- Holds the lower edge of a loose hatch in a wall, 2.7 m above the floor, so that it can't fall when a fitter takes its screws out.
- Hatch: flat steel, 720 wide, 900 high, 2 thick plus coating, about 10 kg. It lies flat on the wall panel. Four tapping screws with heads 9.5 across hold it; the lower two sit 345 either side of the middle and 15 above its lower edge, and must stay within reach.
- Wall panel: 2 mm steel, with pilot holes for 4.8 mm tapping screws 250 either side of the middle and 12.5 below the hatch's lower edge.
- The fitter lifts the hatch off by hand; up to 30 of upward movement is free.
- Indoors, oil mist.
- 48 a year.

The hatch needs a step to stand on and a lip in front of it. Both come with the section if the ledge is extruded, so each piece only needs sawing and two holes. The 48 pieces take only 29 m of bar a year, so one small order, die included, lasts for years.

The lower half is a solid 25 x 6 strip against the wall. The upper half is a 3 mm lip, 25 high, standing 3 off the panel. That slot takes the 2 mm hatch with its coating and leaves play for hanging it in. A lift of just over 25 frees it, inside the 30 available.

At 600 long the ledge is shorter than the hatch, so that its ends stay 40 clear of the heads of the lower screws, yet wide enough to keep it from tipping sideways. Two 5.5 mm holes, 500 apart, lie in the middle of the thick strip. The sawn ends are broken by 0.3, and the piece is powder coated like a wall.

The part in build123d (millimetres):

```python
"""Hatch ledge."""

from functools import cache
from build123d import *

CLEAR = {5: 5.5, 6: 6.6, 8: 9, 10: 11, 12: 13.5, 16: 17.5, 20: 22, 24: 26}
EDGE_BREAK = 0.3  # on the sawn ends, which a hand meets
LEDGE_L, LEDGE_H, LEDGE_T, LEDGE_HOLES = 600, 25, 3, 500
Z = Vector(0, 0, 1)
BASE = (Align.CENTER, Align.CENTER, Align.MIN)
CUT = Mode.SUBTRACT


def row(count, pitch, middle=0):
    return [middle + (k - (count - 1) / 2) * pitch for k in range(count)]


def rounds(d, starts, way, length, mode=Mode.ADD):
    """Cylinders that run from each start along way."""
    with Locations(*(Plane(start, z_dir=way) for start in starts)):
        Cylinder(d / 2, length, align=BASE, mode=mode)


def drill(d, points, z, depth=None):
    """Holes down from the height z, to the piece's underside unless a depth is given."""
    rounds(d, [(x, y, z) for x, y in points], -Z, depth or z, CUT)


LEDGE_SECTION = [(-LEDGE_H, 0), (0, 0), (0, LEDGE_T), (LEDGE_H, LEDGE_T), (LEDGE_H, 2 * LEDGE_T), (-LEDGE_H, 2 * LEDGE_T)]


@cache
def make_hatch_ledge():
    """The hatch stands behind its lip, and stays there when its screws are out.
    Drawn on its back: y points up from the hatch's lower edge, and z out from the face of the wall panel."""
    with BuildPart() as ledge:
        with BuildSketch(Plane.YZ):
            Polygon(*LEDGE_SECTION, align=None)
        extrude(amount=LEDGE_L / 2, both=True)
        chamfer(ledge.edges().filter_by(Plane.YZ), EDGE_BREAK)
        drill(CLEAR[5], [(x, -LEDGE_H / 2) for x in row(2, LEDGE_HOLES)], 2 * LEDGE_T)
    return ledge.part


result = make_hatch_ledge()
```
